Design the long side member of a frame that carries the equipment body of a mobile robot. Take the frame's centre as datum, x lengthwise. Six mild steel cross tubes, 38.1 mm square, butt against the member's inner face at x ±130, ±340 and ±590, and the frame rests on pads under those at ±130 and ±340. Outside runs a steel band with its inner face 414.6 from the centreline; it begins to curve inward at x ±785. A sheet floor lies on top at each end, and 57 mm of height is free under it. Each end carries a tower of about 30 kg centred at x ±706, shared by two members; allow double for jolts. It is used indoors. 80 a year.

The towers hang out beyond the last pads, so this is a short cantilever at each end. Half a tower at 706 mm is 147 N on a lever of 366 mm from the pad, and doubled for jolts it gives 108 N m.

A 38.1 mm square S235 tube with a 2 mm wall has a section modulus of about 3,200 mm³, so the stress is 34 N/mm². Matching the cross tubes' height puts top and bottom faces flush. The joints are fillet welds on the upright sides; at top and bottom the weld fills the groove over the member's rounded corner, and is ground flush under the floors so that they lie flat.

The length is 1,560 mm. Each end stops at x = 780, which is 5 mm before the band starts to curve, so the tube touches the band along its whole length and can be stitched to it. Both ends are sawn square and there are no holes: whatever fastens to the frame does so elsewhere, and the piece comes straight off the saw.

The part in CadQuery (millimetres):

```python
"""Body rail. Its z runs along the frame's x, from the end at x = -780; the section is centred on z."""

import cadquery as cq

BODY_TUBE = 38.1
BODY_WALL = 2
RAIL_L = 1560


def square_tube(side, wall, length):
    """Along z from 0."""
    bore = side - 2 * wall
    outer = cq.Workplane("XY").rect(side, side).extrude(length).edges("|Z").fillet(1.5 * wall)
    inner = cq.Workplane("XY").rect(bore, bore).extrude(length).edges("|Z").fillet(0.5 * wall)
    return outer.cut(inner)


def make_body_rail():
    return square_tube(BODY_TUBE, BODY_WALL, RAIL_L)


result = make_body_rail()
```
